In a quadcopter's nose, a buzzer that helps to find a lost craft and the radio receiver share one small space. One holder is to carry both; 2,000 a year.

In mm from the craft's centre, y aft, z up from the floor plate's top:
- The floor plate is 3 mm thick, with a 3.5 mm sound hole at (0, −62).
- Two 2 mm tapping screws, 8 mm long, come from below at (±5, −55.3). Round each the plate has a seat 3.7 mm across and 1 mm deep.
- Buzzer: 9 mm across, 5.5 mm high, sounding face down. Two pins 4 mm apart stand up from its back, and their leads go aft. The plate may conduct, so pins and leads stay off it.
- Receiver: 12 mm wide, lying flat on top.
- Room: 21 mm wide, from y = −72 to −50, and 20 mm high with the receiver.
- Both units should be shielded from vibration.

Stacking the two units saves floor: the buzzer sits in the holder from below, the receiver lies on its roof. TPU damps the receiver and takes a tapping screw, and it is moulded in one piece, parted at the underside.

The buzzer's seat is 9.2 mm across and 6 mm deep, over the sound hole, so the plate itself shuts the buzzer in. A seat of 5.6 mm would take the buzzer alone, its face on the bare plate and not shielded from vibration. The other 0.4 mm makes room for a foam ring under the buzzer, 9 mm across with a 5 mm hole over the sound hole, 0.8 mm thick and squeezed to 0.5 mm. A groove 3 mm wide at the plate and 2.2 mm at its roof rises to 7.5 mm, 1.5 mm above the buzzer's back. It takes the pins and leads the wires out aft. Behind the buzzer it is open down to the plate, and nothing holds the leads up: a strip of polyimide tape on the plate, 6 mm wide from y = −58, just under the buzzer's edge, to −50, keeps them off it.

The roof is at 9 mm, which leaves 1.5 mm over the groove. Two rims, 3 mm high and 12.2 mm apart, hold the receiver sideways; front and back stay open for its wires. The rims don't hold it down or lengthways, and with them alone it could shake out in flight and cost the radio link: double-sided foam tape, 1 mm thick, fixes it to the roof.

Two spigots, 3.6 mm across and 0.8 mm long, find the plate's seats. Their 1.6 mm pilots run 6 mm up, and the screws reach 5 mm. The body is 15 x 16 mm.

CAD program (FreeCAD, mm):

```python
"""Receiver holder. A buzzer sits in it from below, face down over the sound hole; the radio receiver lies between its rims."""

import math

import FreeCAD as App
import Part
from FreeCAD import Vector

HOLDER_SCREW = (5, -55.3)
BUZZER_Y = -62
SPIGOT = (3.6, 0.8)
SPIGOT_TAPER = 5
DRAFT = 1
PILOT = 1.6
PILOT_DEPTH = 6
HOLDER_W, HOLDER_SPAN, HOLDER_H, HOLDER_RIM = 15, (-68.5, -52.5), 9, (1.3, 3)  # 1 mm foam tape fixes the receiver to the roof
BUZZER_D, BUZZER_H, BUZZER_PINS, BUZZER_WAY = 9.2, 6, 4, (3, 7.5)  # seat for a 9 x 5.5 buzzer on a foam ring squeezed to 0.5, the pitch of its pins, and the way of its leads


def pair(*points):
    return [(side * x, y) for x, y in points for side in (1, -1)]


def inset(height, taper):
    return height * math.tan(math.radians(taper))


def outline(centres, r, z):
    """A closed line with a round corner about each centre, counterclockwise from +x."""
    turn = 360 / len(centres)
    arcs = [
        Part.makeCircle(r, Vector(x, y, z), Vector(0, 0, 1), i * turn, (i + 1) * turn)
        for i, (x, y) in enumerate(centres)
    ]
    edges = []
    for arc, following in zip(arcs, arcs[1:] + arcs[:1]):
        start = arc.valueAt(arc.LastParameter)
        end = following.valueAt(following.FirstParameter)
        edges += [arc, Part.makeLine(start, end)]
    return Part.Wire(edges)


def drafted(centres, r, height, taper):
    """A block with round corners that narrows upwards from z = 0."""
    bottom = outline(centres, r, 0)
    top = outline(centres, r - inset(height, taper), height)
    return Part.makeLoft([bottom, top], True, True)


def buzzer_way():
    """The groove over the buzzer's back, which takes its pins and leads them aft."""
    ends = [(0, HOLDER_SPAN[1]), (0, BUZZER_Y - BUZZER_PINS / 2)]
    return drafted(ends, BUZZER_WAY[0] / 2, BUZZER_WAY[1], 3 * DRAFT)


length = HOLDER_SPAN[1] - HOLDER_SPAN[0]
top = HOLDER_H + HOLDER_RIM[1]

corner = 2
x = HOLDER_W / 2 - corner
front, aft = HOLDER_SPAN[0] + corner, HOLDER_SPAN[1] - corner
body = drafted([(x, aft), (-x, aft), (-x, front), (x, front)], corner, top, DRAFT)

# The receiver's bed between the rims
wide = HOLDER_W / 2 - HOLDER_RIM[0] - 0.1
narrow = wide - inset(HOLDER_RIM[1], DRAFT)
y = HOLDER_SPAN[0] - 1
profile = Part.makePolygon([
    Vector(-narrow, y, HOLDER_H),
    Vector(narrow, y, HOLDER_H),
    Vector(wide, y, top),
    Vector(-wide, y, top),
    Vector(-narrow, y, HOLDER_H),
])
bed = Part.Face(profile).extrude(Vector(0, length + 2, 0))

buzzer = Part.makeCone(
    BUZZER_D / 2, BUZZER_D / 2 - inset(BUZZER_H, DRAFT), BUZZER_H, Vector(0, BUZZER_Y, 0)
)
body = body.cut(bed).cut(buzzer).cut(buzzer_way())

for x, y in pair(HOLDER_SCREW):
    spigot = Part.makeCone(
        SPIGOT[0] / 2,
        SPIGOT[0] / 2 - inset(SPIGOT[1], SPIGOT_TAPER),
        SPIGOT[1],
        Vector(x, y, 0),
        Vector(0, 0, -1),
    )
    pilot = Part.makeCylinder(PILOT / 2, PILOT_DEPTH + SPIGOT[1], Vector(x, y, -SPIGOT[1]))
    body = body.fuse(spigot).cut(pilot)

result = body.removeSplitter()
Part.show(result)
```
